We need the panel over the minibus's double door. It hides the door drive and carries a sensor pod. Measure along the bus from the doorway's middle, front negative, and up from the road.

The neighbouring panels, each 1,378 mm long and of black ABS, end at -722 and +722, and the roof's edge is at 2,583. The door's glass reaches 2,286 when shut and rises to 2,289 as the leaves move out beneath this panel. Behind it are only two frame rails, at 2,305 to 2,335 and 2,530 to 2,580, both leaning in by 1.75 degrees. The adjoining panels' outer faces stand 10 mm off the frame.

The pod's cup is 156 x 110 with round ends, centred at -452 and 2,462. It passes through the panel, and its 8 mm rim rests on the outside. Its lidar and camera weigh 1.0 kg.

Outdoor use, -20 to +40 °C; ten a year.

A flat strip with one hole suits routing from sheet, with no mould to pay for. It must not be laser-cut: ABS melts at the edge and gives off hydrogen cyanide. I use 6 mm ABS, painted black, on 4 mm polyurethane beads, so its face stands the required 10 mm off the frame.

The beads lie on the two rails and hold both long edges. Between them 213 mm of panel spans freely, and the pod sits there.

The lower edge is at 2,292, which leaves 3 mm over the glass at its highest. The top is at 2,580. The ends at -714 and +714 leave 8 mm joints. Black in the sun, the panel can reach 70 °C. Over the 50 K from a 20 °C workshop the 1,428 mm strip grows about 3.2 mm at each end, and its neighbours grow 3.1 mm toward it. Joints of 4 mm would thus be 2.3 mm too narrow, and the panels would push against each other. At 8 mm they keep 1.7 mm open.

The hole is 158 x 112 with 55 mm corners. It gives the cup 1 mm all round and leaves 7 mm of the rim to bond to the face.

CAD program (build123d, mm):

```python
"""Door band. X runs toward the bus's front from the doorway's middle, Y up the lean from 275 above the road, Z outward from the panel's back."""

from math import cos, degrees, radians, sin, tan
from build123d import *

HALF_W = 1020
LEAN, RAKE = 1.75, 3                              # of the sides and of the screens, degrees
SCREEN_Y = 2468
SCREEN_Z = 1100
SILL_TOP = 275
BEAD = 4
BOND = 0.15                                       # tape or a film of adhesive under trim, lamps and linings
DOORWAY = 720                                     # half of its width
X = Vector(1, 0, 0)
Z = Vector(0, 0, 1)
CUT = Mode.SUBTRACT
GLASS = 6
SEAM = 4
END_JOINT = 8                                     # to the neighbouring panels; it closes by 6.3 in the sun
GLAZED = BEAD + GLASS
ROUTER_R = 5.5
GLASS_TOP = 2288
BAND_TOP = 2580
DISPLAY_Z, DISPLAY_H = 2427, 164
SENSOR_Z, DOME_X = 2462, 650
DOOR_DOME_Y, SIDE_DOME_Y, SIDE_CAMERA_Y, REAR_COLUMN_X = -430, 1960, -670, 30
BUTTON_HOLE = 12                                  # through the pane, for a button's lead; the button's adhesive ring seals it


def turned(degrees):
    return sin(radians(degrees)), cos(radians(degrees))


def frame(origin, z_dir, x_dir=None):
    """A plane at origin that faces z_dir; upright (Y up) unless x_dir is given."""
    z_dir = Vector(z_dir).normalized()
    x_dir = Vector(x_dir) if x_dir is not None else X if abs(z_dir.Z) > 0.99 else Z.cross(z_dir)
    return Plane(Vector(origin), (x_dir - z_dir * x_dir.dot(z_dir)).normalized(), z_dir)


def side_x(z):
    return HALF_W - tan(radians(LEAN)) * (z - SILL_TOP)


def end_y(z):
    return SCREEN_Y - tan(radians(RAKE)) * (z - SCREEN_Z)


def side_plane(side, y=0, z=SILL_TOP, out=0):
    """The leaning outer face of the cage on one side, Z outward and Y up."""
    return frame((side * side_x(z), y, z), (side * turned(LEAN)[1], 0, turned(LEAN)[0])).offset(out)


def end_plane(end, x=0, z=SCREEN_Z, out=0):
    """The raked outer face of the cage at one end, Z outward and Y up."""
    return frame((x, end * end_y(z), z), (0, end * turned(RAKE)[1], turned(RAKE)[0])).offset(out)


def on_plane(plane, point):
    return tuple(plane.to_local_coords(Vector(point)))[:2]


def window(centre, w, h, r=ROUTER_R, mode=CUT):
    """Sketch feature: a rounded rectangle."""
    with Locations(centre):
        RectangleRounded(w, h, r, mode=mode)


POD_PLANES = {
    "front dome": end_plane(-1, -DOME_X, SENSOR_Z, GLAZED + BOND),
    "rear dome": end_plane(1, DOME_X, SENSOR_Z, GLAZED + BOND),
    "door dome": side_plane(-1, DOOR_DOME_Y, SENSOR_Z, GLAZED + BOND),
    "side dome": side_plane(1, SIDE_DOME_Y, SENSOR_Z, GLAZED + BOND),
    "side camera": side_plane(1, SIDE_CAMERA_Y, SENSOR_Z + 20, GLAZED + BOND),
    "front column": end_plane(-1, 0, DISPLAY_Z + 8, GLAZED + BOND),
    "rear column": end_plane(1, REAR_COLUMN_X, DISPLAY_Z, GLAZED + BOND),
}
POD_WINDOWS = {"front dome": (22, 156, 110), "rear dome": (22, 156, 110), "door dome": (22, 156, 110), "side dome": (0, 110, 110),
               "side camera": (0, 42, 42), "front column": (0, 42, 134), "rear column": (0, 86, 160)}   # offset, width, height


def pod_window(plane, pod):
    """Sketch feature: the hole in the band that a sensor pod's cup passes."""
    shift, w, h = POD_WINDOWS[pod]
    window(on_plane(plane, POD_PLANES[pod].from_local_coords((shift, 0, 0))), w + 2, h + 2, min(w, h) / 2 if "dome" in pod else 8)


def band_strip(y0, y1):
    return [(y0, GLASS_TOP + SEAM), (y1, GLASS_TOP + SEAM), (y1, BAND_TOP), (y0, BAND_TOP)]


side = -1
neighbour = DOORWAY + SEAM / 2                    # where the next panel ends
corners = band_strip(END_JOINT - neighbour, neighbour - END_JOINT)
displays = ()
pods = ["door dome"]
leads = ()

plane = side_plane(side, out=BEAD)
at = lambda y, z: on_plane(plane, (side * side_x(z), y, z))
with BuildPart() as sheet:
    with BuildSketch():
        with BuildLine():
            Polyline(*(at(*corner) for corner in corners), close=True)
        make_face()
        for y, width in displays:
            window(at(y, DISPLAY_Z), width + 2, DISPLAY_H + 2)
        for pod in pods:
            pod_window(plane, pod)
        for y, z in leads:
            with Locations(at(y, z)):
                Circle(BUTTON_HOLE / 2, mode=CUT)
    extrude(amount=GLASS, dir=Z)

result = sheet.part
```
